A fan-cooled pump motor needs its fan. It sits on the upper shaft end, draws air through a grille above and throws it outward, where a cover turns it down over the housing's fins.

Zero is the shaft shoulder on which the fan rests. Above it the shaft is 10.08 mm across, with a flat 4 mm from the axis. A circlip groove starts at +11 mm. Nothing may go below zero: a seal housing lies 2 mm under it. The space under the cover is 130 mm across and 24 mm high.

Speed is 3,420 rpm. It may run backwards while the wiring is checked, and should cool either way. Coolant mist and a warm motor are normal. 10,000 a year.

Cooling in both directions rules out swept blades, so the nine blades are straight and radial. They stand on a 2 mm disc, 112 mm across, which leaves 9 mm of air round the rim. They rise to 23 mm outside radius 32 mm and drop to 9 mm near the hub, which keeps the middle open for incoming air.

Glass-filled polypropylene is light, stands the mist and moulds in a straight pull. The blades taper from 1.8 to 1.2 mm as draft, and their roots are rounded by 1 mm, where the centrifugal load bends them.

The hub is 11 mm long to meet the circlip. Its bore is 10 mm with a flat, so it presses on by 0.08 mm and the flat carries the torque. Only 7 mm of the length grips; the first 4 mm is a wider lead-in that centres the fan before pressing.

The part in CadQuery (millimetres):

```python
"""Fan."""

import math
import cadquery as cq

DIE_DRAFT = 2
FAN_SEAT_D = 10
FAN_FLAT = 4
FAN_HUB_L = 11
FAN_SEAT_L = 7
FAN_D = 112
FAN_BLADES = 9
FAN_T = 2
FAN_H = 23
BLADE_ROOT_H = 9


def post(d, h, draft=DIE_DRAFT):
    """A boss or core pin, d across at its free end, which is h above (or below) the origin."""
    base = d / 2 + abs(h) * math.tan(math.radians(draft))
    return (
        cq.Workplane("XZ")
        .polyline([(0, 0), (base, 0), (d / 2, h), (0, h)])
        .close()
        .revolve(360, (0, 0, 0), (0, 1, 0))
    )


def fan_bore():
    r = FAN_SEAT_D / 2
    y = math.sqrt(r**2 - FAN_FLAT**2)
    return cq.Workplane("XY").moveTo(FAN_FLAT, y).threePointArc((-r, 0), (FAN_FLAT, -y)).close()


def at_blade_root(edge):
    """True for the edges where a blade meets the disc or the hub."""
    z = edge.Center().z
    if edge.geomType() == "LINE":
        return abs(z - FAN_T) < 1e-3
    if edge.geomType() == "CIRCLE":
        return abs(z - BLADE_ROOT_H) < 1e-3
    return z < BLADE_ROOT_H


hub, tip, lean = FAN_SEAT_D / 2 + 2.8, FAN_D / 2, 0.3

blade_side = (
    cq.Workplane("XZ")
    .polyline([
        (hub - 1.5, 0),
        (tip - 1.5, 0),
        (tip - 2.2, FAN_H),
        (32, FAN_H),
        (16, BLADE_ROOT_H),
        (hub - 1.5, BLADE_ROOT_H),
    ])
    .close()
    .extrude(1, both=True)
    .edges(">Z").edges(">X").fillet(3)
)
blade = (
    cq.Workplane("YZ")
    .polyline([(-0.9, FAN_T - 0.5), (0.9, FAN_T - 0.5), (0.9 - lean, FAN_H), (-0.9 + lean, FAN_H)])
    .close()
    .extrude(tip)
    .intersect(blade_side)
)

profile = (
    cq.Sketch()
    .polygon([
        (0, 0),
        (tip, 0),
        (tip - 0.05, FAN_T),
        (hub + 0.2, FAN_T),
        (hub - 0.2, FAN_HUB_L),
        (0, FAN_HUB_L),
        (0, 0),
    ])
    .vertices(cq.selectors.NearestToPointSelector((hub + 0.2, FAN_T, 0)))
    .fillet(1.5)
    .reset()
)
fan = cq.Workplane("XZ").placeSketch(profile).revolve(360, (0, 0, 0), (0, 1, 0))
for i in range(FAN_BLADES):
    fan = fan.union(blade.rotate((0, 0, 0), (0, 0, 1), i * 360 / FAN_BLADES))
fan = fan.edges().filter(at_blade_root).fillet(FAN_T / 2)
fan = fan.cut(fan_bore().extrude(FAN_HUB_L))
fan = fan.cut(post(FAN_SEAT_D + 0.4, FAN_HUB_L - FAN_SEAT_L))  # lead-in

result = fan
```
